- Guides a height-adjustable crossbar along one upright rod, 25 in diameter and 1345 long.
- Runs on two polymer bushes, 25 x 30 x 60, pressed in.
- Held in the crossbar's end block, which is 40 thick with a 39.93 bore; it must not be pushed through.
- The crossbar weighs about 12 kg, centred 350 to one side of the rod. A lead screw 71 from the rod lifts it. The rods at the far end have play and take no tilt.
- Travel is 910, between two stop collars, each 16 long, on the same rod.
- Slow moves at changeovers only; card dust.
- 25 a year.

The crossbar hangs to one side, so the sleeve must resist tilting: 12 x 9.81 x 0.35 = 41 N·m. With the bush centres 250 apart, each bush takes 165 N, only 0.11 MPa on its 25 x 60 area. Friction of 0.2 on both then adds 66 N to a weight of 118 N, so it won't jam.

That spacing makes the sleeve 310 long. The rod leaves 1345 - 910 - 32 = 403.

I start from drawn 6061 tube, 45 x 8, so the 29 mm bore already clears the rod. On the lathe each end gets a 30 mm seat, 60 deep, and its shoulder stops the bush. One end is also turned to 40 over 60 mm. It presses into the block up to the 45 shoulder and stands 20 proud. The wall there is still 5 mm. It is left bare, since anodising would change the fits.

CAD program (OpenSCAD, mm):

```openscad
// Slide sleeve.

$fn = 96;

SLIDER = 60;
SLIDER_BORE = 30;
SLEEVE_TUBE = 45;
SLEEVE_WALL = 8;
SLEEVE_D = 40;
SLEEVE_L = 310;
eps = 0.01;

difference() {
    union() {
        cylinder(d = SLEEVE_TUBE, h = SLEEVE_L - SLIDER);
        cylinder(d = SLEEVE_D, h = SLEEVE_L);
    }

    translate([0, 0, -eps])
        cylinder(d = SLEEVE_TUBE - 2 * SLEEVE_WALL, h = SLEEVE_L + 2 * eps);

    // slider bores, one at each end
    translate([0, 0, -eps])
        cylinder(d = SLIDER_BORE, h = SLIDER + eps);
    translate([0, 0, SLEEVE_L - SLIDER])
        cylinder(d = SLIDER_BORE, h = SLIDER + eps);
}
```
